This is the right wall of a tracked rover's hull, used outdoors; five a year. Datum: x from mid-length, positive to the track-motor end; y up from the ground; z inward from the outer face. It fills x ±271, y 35 to 205.

Axles cross at x ±240, y 87, as 34 mm turning collars. Each slides 2 mm either way along x with a bearing plate, 70.9 high (y 46 to 117), at z 2 to 10, reaching in to x 151 and -205. Four M5 clamp each: x ±216, ±257; y 63, 110.

M4 screws pass through at (±158; 41, 129), (±263; 198), (±140; 146), (±264; 39). A rail outside is held by M4 at (0, ±80; 41). M4 from above: x -245, -201, -178, -138, -118, -35, 50, 116, 144, 214, 238. From below: ±40, ±120, ±200.

Worst load at one axle: 400 N and 80 N m.

The wall has to guide two sliding bearing plates, take screws in its edges and stay light. I mill it from 8 mm 6061 plate, which gives the M4 edge threads 2 mm of metal on each side.

Pockets 6 mm deep leave a 2 mm skin that keeps the hull closed, with ribs between them, the narrowest 4 mm wide. They take about 1.1 kg off a 2.0 kg blank. Two of the pockets are the guides: 71 mm high, open at the wall's ends, and reaching 2 mm past the bearing plates' inner ends for the slide. Their long edges take the 80 N m, so the clamp screws don't carry it alone.

The axle holes are 36 mm slots and the M5 holes 5.5 mm slots, both with 2 mm of travel each way. The strip under the guides is only 11 mm high, so the bottom threads are 7 mm deep and the top ones 10. The corners have a 9 mm radius for a stout cutter.

The part in build123d (millimetres):

```python
"""Right side. The rover's heights, such as AXLE_Z, WEB.z and a pocket's z0 and z1, lie along y here."""

import math
from types import SimpleNamespace as Sizes
from build123d import *

PITCH = {2: 0.4, 3: 0.5, 4: 0.7, 5: 0.8, 6: 1.0, 10: 1.5}
CLEAR = {2: 2.4, 3: 3.4, 4: 4.5, 5: 5.5, 6: 6.6}
AXLE_X, AXLE_Z = 240, 87
HULL_X = 273
HULL_LOW = 33
HULL_TOP = 207
SHEET, SIDE_T = 2, 8
BAY_X = HULL_X - SHEET
BAY_LOW = HULL_LOW + SHEET
BAY_TOP = HULL_TOP - SHEET
SIDE_WEB, POCKET_R = 2, 9
SIDE_POCKETS = [(4, 143, 47, 119), (4, 132, 125, 190), (148, 250, 136, 190), (168, 263, 123, 176)]  # x0, x1, z0, z1, both ends
PLAIN_END_POCKET = (149, 197, 47, 119)
FLOOR_SCREWS_X, DECK_SCREWS_X, NOSE_SCREW_X = (-200, -120, -40, 40, 120, 200), (-214, -50, 35, 118), 245
SILL = Sizes(wide=14, high=8, lip=4, lip_high=22, screws=(-60, 0, 60))  # a bar across each end of the hull, screwed to this wall
AXLE_SLIDE = 2  # each way
CHEEK = Sizes(t=8, low=-41, high=30, end=24.5, back=35, motor_back=89, play=0.05, clamps=[(17, 23), (17, -24), (-24, -24), (-24, 23)])
BLOCK = (16, 12, 24)  # corner block along x, y, z
BLOCK_SIDE_SCREW = 7
WEB = Sizes(x=158, z=85, high=100, t=8, screw=44, window=(138, 86), strut=6)  # two webs carry each side cover, and with it the outer bearings
WEB_SCREWS = [(e * WEB.x, WEB.z + s * WEB.screw) for e in (1, -1) for s in (1, -1)]
INNER_RAIL_SCREWS = [(80 * k, 41) for k in (-1, 0, 1)]
COLLAR_D = 34
BASE_SCREWS_X = (138, 178)
FRAME_X = (215, -252)
BAR_SCREW = 14  # behind the face of the bar
MAST_X = -130
MAST_BASE = Sizes(wide=40, t=8, groove=2, screws=14, thread=17)
SHELF_Z = 154
LEDGE_X = 140


def face_at(origin, normal, x):
    return Plane(origin, x_dir=x, z_dir=normal)


def top(z):
    return Plane.XY.offset(z)


def profile(points):
    """A half section to revolve, from (radius, z) or (radius, z, chamfer)."""
    rim = []
    for before, here, after in zip(points[-1:] + points[:-1], points, points[1:] + points[:1]):
        for other in (before, after) if len(here) == 3 else (here,):
            share = here[2] / math.dist(here[:2], other[:2]) if len(here) == 3 else 0
            rim.append((here[0] + (other[0] - here[0]) * share, 0, here[1] + (other[1] - here[1]) * share))
    return Face(Wire.make_polygon(rim))


def cut(plane, points, section):
    with Locations(plane), Locations(*points):
        add(Solid.revolve(profile(section), 360, Axis.Z), mode=Mode.SUBTRACT)


def drill(plane, points, d, depth):
    cut(plane, points, [(0, 0), (d / 2, 0), (d / 2, -depth), (0, -depth)])


def tap_blind(plane, points, m, depth):
    """The thread at its major diameter, and the core hole three pitches deeper."""
    core, end = (m - PITCH[m]) / 2, -depth - 3 * PITCH[m]
    cut(plane, points, [(0, 0), (m / 2, 0), (m / 2, -depth), (core, -depth), (core, end), (0, end - 0.6 * core)])


def slots(plane, points, d, travel, depth):
    """Holes drawn out along x, by the travel each way."""
    with BuildSketch(plane) as sketch, Locations(*points):
        SlotCenterToCenter(2 * travel, d)
    extrude(sketch.sketch, amount=-depth, mode=Mode.SUBTRACT)


BLOCK_X = BAY_X - BLOCK[0] / 2
LEDGE_Z = SHELF_Z - BLOCK[0] / 2
SILL_X = BAY_X - SILL.wide / 2
BLOCK_SCREWS = [(e * x, z) for x, z in ((BLOCK_X, BAY_TOP - BLOCK_SIDE_SCREW), (LEDGE_X, LEDGE_Z)) for e in (1, -1)]
SILL_SCREWS = [(e * SILL_X, BAY_LOW + SILL.high / 2) for e in (1, -1)]
CHEEK_CLAMPS = [(e * (AXLE_X + x), AXLE_Z + z) for x, z in CHEEK.clamps for e in (1, -1)]
BAR_SCREWS_X = (FRAME_X[0] - BAR_SCREW, FRAME_X[1] + BAR_SCREW)
TOP_SCREWS_X = (*DECK_SCREWS_X, NOSE_SCREW_X, *BASE_SCREWS_X, *BAR_SCREWS_X, MAST_X - MAST_BASE.screws, MAST_X + MAST_BASE.screws)
side = -1

pockets = [(e, *pocket) for pocket in SIDE_POCKETS for e in (1, -1)] + [(-1, *PLAIN_END_POCKET)]
guides = [(e, AXLE_X - back - AXLE_SLIDE, BAY_X + POCKET_R, AXLE_Z + CHEEK.low, AXLE_Z + CHEEK.high) for e, back in ((1, CHEEK.motor_back), (-1, CHEEK.back))]
with BuildPart() as p:
    with BuildSketch(), Locations((0, (BAY_LOW + BAY_TOP) / 2)):
        Rectangle(2 * BAY_X, BAY_TOP - BAY_LOW)
    extrude(amount=SIDE_T)
    with BuildSketch(top(SIDE_T)):
        for e, x0, x1, z0, z1 in pockets + guides:
            with Locations((e * (x0 + x1) / 2, (z0 + z1) / 2)):
                RectangleRounded(x1 - x0, z1 - z0, POCKET_R)
    extrude(amount=SIDE_WEB - SIDE_T, mode=Mode.SUBTRACT)
    slots(top(SIDE_WEB), [(e * AXLE_X, AXLE_Z) for e in (1, -1)], COLLAR_D + 2, AXLE_SLIDE, SIDE_WEB)
    slots(top(SIDE_WEB), CHEEK_CLAMPS, CLEAR[5], AXLE_SLIDE, SIDE_WEB)
    drill(top(SIDE_T), WEB_SCREWS + BLOCK_SCREWS + SILL_SCREWS, CLEAR[4], SIDE_T)
    drill(top(SIDE_T), INNER_RAIL_SCREWS, 4, SIDE_T)
    tap_blind(face_at((0, BAY_TOP, SIDE_T / 2), (0, 1, 0), (1, 0, 0)), [(side * x, 0) for x in TOP_SCREWS_X], 4, 10)
    tap_blind(face_at((0, BAY_LOW, SIDE_T / 2), (0, -1, 0), (1, 0, 0)), [(x, 0) for x in FLOOR_SCREWS_X], 4, 7)

result = p.part
```
